- Clear front of an anaerobic chamber; the worker looks through it and reaches in by two ports.
- Datum: lower edge and centreline of the steel frame behind it. The frame is 1,142 mm wide, rises 335 mm, then leans back 45° for 457 mm. Its outer knee radius is 11.9 mm.
- The frame's opening begins 38 mm inside its outline. M5 clamp studs stand 11 mm inside the outline.
- A sponge seal between frame and window is squeezed to 2.8 mm; folded strips press from outside.
- Port centres: 171 mm up, 266 mm either side. A collar is cemented round each. The left collar's inside is a 70 mm offset of the triangle (-22, 66), (65, -32), (-39, -31) with sides of 180 mm radius; the right is mirrored.
- A locking bar, 214 x 38 mm, bears on the outer face when level with 180 N in total, and must pass through when diagonal.
- Inside pressure 500 Pa; 100 a year.

One sheet covers both faces, so no joint crosses the view. I use 9.5 mm acrylic, which is clear and cements to the collars. It is laser-cut flat, heated along the knee, bent over a former and annealed.

The inside bend radius is 14.7 mm: the frame's 11.9 plus 2.8 of sponge. The pane is 1,106 mm wide and ends 18 mm inside the frame's outline. That leaves 20 mm on the seal and 4.5 mm to the studs, while 20 K of warming needs under 1 mm a side.

Each port follows its collar, except for two ears, 40 mm high, that reach in to 95 mm from the centre. The level bar lands 12 mm on each. The longer ear carries 90 N about 27 mm from its root: 6 x 90 x 27/(40 x 9.5²) = 4 MPa. A 5 mm sheet would see 15 MPa, too much for acrylic under lasting load. The ears' roots are rounded to 4 mm.

CAD program (FreeCAD, mm):

```python
"""Window. Cut flat, heated to 160 C along the knee and bent over a former.

Z = 0 lies 25 mm below the frame's lower edge.
"""

import FreeCAD as App
import Part
from FreeCAD import Vector
from math import cos, radians, sin, sqrt

SHELL_T = 1.9
SKIRT = 25
KNEE = 360
TOP = 685
SLOPE = 45
KNEE_R = 10
FRAME_HALF = 571
SLANT_END = (TOP - KNEE) / sin(radians(SLOPE)) - 3
WINDOW_T = 9.5
SPONGE_GAP = 2.8
PANE_IN = 18
PANE_TOP = SPONGE_GAP + WINDOW_T
PORT_X, PORT_Z, PORT_CORNERS, PORT_SIDE_R = 266, 196, [(-22, 66), (65, -32), (-39, -31)], 180
PORT_R = 70
EAR_FROM = 95
EAR_W = 40
HANDS = (1, -1)


def beside(points, distance):
    """A polyline moved to its left."""
    lefts = [Vector(1, 0, 0).cross(b - a).normalize() for a, b in zip(points, points[1:])]
    return [p + (m + n) * distance / (1 + m.dot(n)) for p, m, n in zip(points, lefts[:1] + lefts, lefts + lefts[-1:])]


def up_slope(s):
    return Vector(0, s * cos(radians(SLOPE)), KNEE + s * sin(radians(SLOPE)))


FRONT = App.Rotation(Vector(1, 0, 0), 90)
PORTS = [App.Placement(Vector(x, -PANE_TOP, PORT_Z), FRONT) for x in (-PORT_X, PORT_X)]


def round_corner(sheet, point, radius):
    return sheet.makeFillet(radius, [e for e in sheet.Edges if e.CenterOfMass.distanceToPoint(point) < 0.01])


def port_outline(hand, r):
    corners = [Vector(hand * x, y, 0) for x, y in PORT_CORNERS][::-hand]
    sides = []
    for a, b in zip(corners, corners[1:] + corners[:1]):
        chord = b - a
        bulge = PORT_SIDE_R - sqrt(PORT_SIDE_R**2 - (chord.Length / 2) ** 2)
        outward = Vector(chord.y, -chord.x, 0).normalize()
        sides.append(Part.Arc(a, (a + b) * 0.5 + outward * bulge, b).toShape())
    return Part.Face(Part.Wire(sides)).makeOffset2D(r)


def over_frame(gap, t):
    """A sheet of the window's size, bent over the knee of the frame."""
    half = FRAME_HALF - PANE_IN
    line = [Vector(0, 0, SKIRT + PANE_IN), Vector(0, 0, KNEE), up_slope(SLANT_END - PANE_IN)]
    near, far = beside(line, gap), beside(line, gap + t)
    section = Part.Face(Part.makePolygon(near + far[::-1] + near[:1]))
    section.translate(Vector(-half, 0, 0))
    sheet = section.extrude(Vector(2 * half, 0, 0))
    r = KNEE_R + SHELL_T + gap
    sheet = round_corner(sheet, near[1], r)
    return round_corner(sheet, far[1], r + t)


window = over_frame(SPONGE_GAP, WINDOW_T)
for port, hand in zip(PORTS, HANDS):
    opening = port_outline(hand, PORT_R).extrude(Vector(0, 0, -WINDOW_T))
    # ears that the locking bar bears on
    for x in (-EAR_FROM - 60, EAR_FROM):
        ear = Part.makeBox(60, EAR_W, WINDOW_T, Vector(x, -EAR_W / 2, -WINDOW_T))
        ear = ear.makeFillet(6, [e for e in ear.Edges if e.BoundBox.ZLength > WINDOW_T / 2])
        opening = opening.cut(ear)
    roots = [
        e
        for e in opening.Edges
        if e.BoundBox.ZLength > WINDOW_T / 2
        and abs(abs(e.CenterOfMass.y) - EAR_W / 2) < 0.01
        and abs(e.CenterOfMass.x) > EAR_FROM + 7
    ]
    opening = opening.makeFillet(4, roots)
    window = window.cut(opening.transformed(port.toMatrix()))

result = window
Part.show(result)
```
